Under each hip servo of a walking robot, a fixed pin steadies the leg opposite the servo's output. Design the link that joins that pin to the leg.

Datum: hip axis, x outward, y toward the robot's front, z = 0 on the underside of the leg's cross plate.
- Pin: 5.6 mm across, printed plastic, pointing down from a face at z = 0.3 to z = -2.1.
- Cross plate: x = 13 to 30, 15 mm wide as far as x = 17.8 and from there only y = -7.5 to 4, with pilot holes for countersunk 2 x 10 mm self-tapping screws at (15.5, ±4.2) and a locating hole, 2.9 mm wide and 1.8 mm deep, at (20.6, -4.3).
- The leg swings 46° each way. With its knee stalled in the walking stance, it loads the pin sideways with about 16 N.
- Fitted last, from below; taking it off must free the leg.
- Dry floors, some dust. 60 a year.

At 16 N and slow swings a plain bearing is enough. The socket is 6 mm wide, which gives the pin 0.4 mm of play, and is 2.4 mm deep, so the pin ends 0.3 mm short of its bottom. About 1.5 mm of full contact remains after the chamfers: 16 N over 5.6 x 1.5 mm is 1.9 MPa, low for PLA on PLA.

The socket is blind, to keep floor dust out. Its 0.9 mm floor is three printed layers and makes the link 3.3 mm thick.

The plate is 15 mm wide like the cross plate at its widest, and runs to its outer edge. Two screws from below hold it and a 2.6 mm peg locates it, so it comes off alone. Their heads are sunk into the underside.

It is printed on that underside with the socket up, without supports.

CAD program (FreeCAD, mm):

```python
"""Single bearing link right. Its top face, at z = 0 in the brief, is at z = 12 here."""

import FreeCAD as App
import Part
from FreeCAD import Vector

CLEAR = 2.0
HEAD = 4.0
PLAY = 0.3  # running clearance of printed faces
LEAD_IN = 0.3
PEG, PEG_LENGTH = 2.6, 1.5  # locating peg, into the cross plate
PIVOT = 6.0
PIVOT_LENGTH = 2.4
SERVO_WIDTH = 12.0
SERVO_DEPTH = 21.5
CAP_FLOOR = 1.2
DECK = 35.0
KNEE_X = 24.0
HIP_HALF = 7.5
LINK_THICK = 3.3
CROSS_BOTTOM = DECK - SERVO_DEPTH - CAP_FLOOR - PLAY
SCREW_SPREAD = 4.2  # each side of the link's centre line
HIP_SCREWS = [(15.5, -SCREW_SPREAD), (15.5, SCREW_SPREAD)]
HIP_PEG = (20.6, -4.3)
UP = Vector(0, 0, 1)
DOWN = Vector(0, 0, -1)


def on_level(points, z):
    return [Vector(x, y, z) for x, y in points]


def bore(shape, places, diameter, depth, mouth=0.0, direction=DOWN):
    """Holes that go in at each place, with a 90 degree mouth of that width a side."""
    for place in places:
        shape = shape.cut(Part.makeCylinder(diameter / 2, depth, place, direction))
        if mouth:
            shape = shape.cut(
                Part.makeCone(diameter / 2 + mouth, diameter / 2, mouth, place, direction)
            )
    return shape


def countersunk(shape, places, depth, diameter=CLEAR, direction=DOWN):
    return bore(shape, places, diameter, depth, (HEAD - diameter) / 2, direction)


def stud(shape, places, diameter, length):
    """Pins that stand on each place, with a chamfered tip."""
    for place in places:
        pin = Part.makeCylinder(diameter / 2, length - LEAD_IN, place, UP)
        tip = Part.makeCone(
            diameter / 2,
            diameter / 2 - LEAD_IN,
            LEAD_IN,
            place + Vector(0, 0, length - LEAD_IN),
            UP,
        )
        shape = shape.fuse(pin.fuse(tip))
    return shape.removeSplitter()


def hip_link_outline(end, z):
    top_left = Vector(0, HIP_HALF, z)
    bottom_left = Vector(0, -HIP_HALF, z)
    bottom_right = Vector(end, -HIP_HALF, z)
    top_right = Vector(end, HIP_HALF, z)
    outline = Part.Wire([
        Part.Arc(top_left, Vector(-HIP_HALF, 0, z), bottom_left).toShape(),
        Part.LineSegment(bottom_left, bottom_right).toShape(),
        Part.LineSegment(bottom_right, top_right).toShape(),
        Part.LineSegment(top_right, top_left).toShape(),
    ])
    return Part.Face(outline)


def make_single_bearing_link_right():
    bottom = CROSS_BOTTOM - LINK_THICK
    link = hip_link_outline(KNEE_X + SERVO_WIDTH / 2, bottom).extrude(Vector(0, 0, LINK_THICK))
    link = link.makeChamfer(0.6, [e for e in link.Edges if e.CenterOfMass.z < bottom + 0.01])
    link = bore(link, on_level([(0, 0)], CROSS_BOTTOM), PIVOT, PIVOT_LENGTH, LEAD_IN)
    link = countersunk(link, on_level(HIP_SCREWS, bottom), LINK_THICK, direction=UP)
    link = stud(link, on_level([HIP_PEG], CROSS_BOTTOM), PEG, PEG_LENGTH)
    return link


result = make_single_bearing_link_right()
Part.show(result)
```
